- Counterweight in a spinning satellite, whose connectors and payload lie off the spin axis.
- Datum: spin axis, and the underside of the rib that it hangs from (z = 0).
- It must add a moment of about 4,500 g mm towards -y and 700 g mm towards -x.
- The rib has 2.7 mm holes at x = ±33.5, y = -41. M2.5 screws come down through them and reach 6 mm below the rib.
- Room: x within ±36.8 (nuts beyond), y from -46 (cables) to -10 (battery clamp), and 14.5 mm down to the battery cells.
- Load: 700 rpm, and 15 g at launch.
- Vacuum, -10 to +40 °C.
- 2 a year.

The moment has to come from a shallow space, so density decides: brass C360, which also mills and taps easily. In aluminium the same mass would need three times the volume.

The bar is 72.5 mm long and 12 mm thick, with its outer edge at y = -45. It tapers from 25 mm wide at the -x end to 9 mm at the other. That makes 14.7 cm³, or 125 g, centred at x = -5.7 and y = -35.9: about 4,480 and 710 g mm. The taper gives the x share without a second weight.

Two blind M2.5 threads take the screws from above. At 700 rpm the bar pulls outward with 0.125 × 73.3² × 0.036 = 24 N, which the two screws share.

The model, in build123d:

```python
"""Balance bar. Hangs under the deorbit stack's rib, across from the stack connectors; z = 0 is its upper face."""

from build123d import *

PITCH = {2: 0.4, 2.5: 0.45, 3: 0.5, 4: 0.7, 6: 1.0}
BALANCE_X, BALANCE_OUT, BALANCE_LEFT, BALANCE_RIGHT, BALANCE_T = 72.5, 45, 25, 9, 12
BALANCE_SCREWS = [(-33.5, -41), (33.5, -41)]
UNDER = (Align.CENTER, Align.CENTER, Align.MAX)


def outline(corners):
    """A sketch through corners (x, y) or (x, y, radius)."""
    with BuildSketch() as sketch:
        Polygon(*[c[:2] for c in corners], align=None)
        for x, y, radius in (c for c in corners if len(c) > 2):
            fillet(sketch.vertices().sort_by_distance((x, y, 0))[0], radius)
    return sketch.sketch


def bore(d, depth):
    Cylinder(d / 2, depth, align=UNDER, mode=Mode.SUBTRACT)


def tapped(d, engaged):
    """A blind thread for a screw that goes so far in: the tap runs on past the tip, and the drill past the tap."""
    bore(d, engaged + 1.6 * PITCH[d])
    bore(d - PITCH[d], engaged + 3.2 * PITCH[d])


half = BALANCE_X / 2
with BuildPart() as part:
    extrude(outline([(-half, -BALANCE_OUT, 1), (half, -BALANCE_OUT, 1), (half, BALANCE_RIGHT - BALANCE_OUT, 1), (-half, BALANCE_LEFT - BALANCE_OUT, 1)]), amount=-BALANCE_T)
    with Locations(*BALANCE_SCREWS):
        tapped(2.5, 6)

result = part.part
```
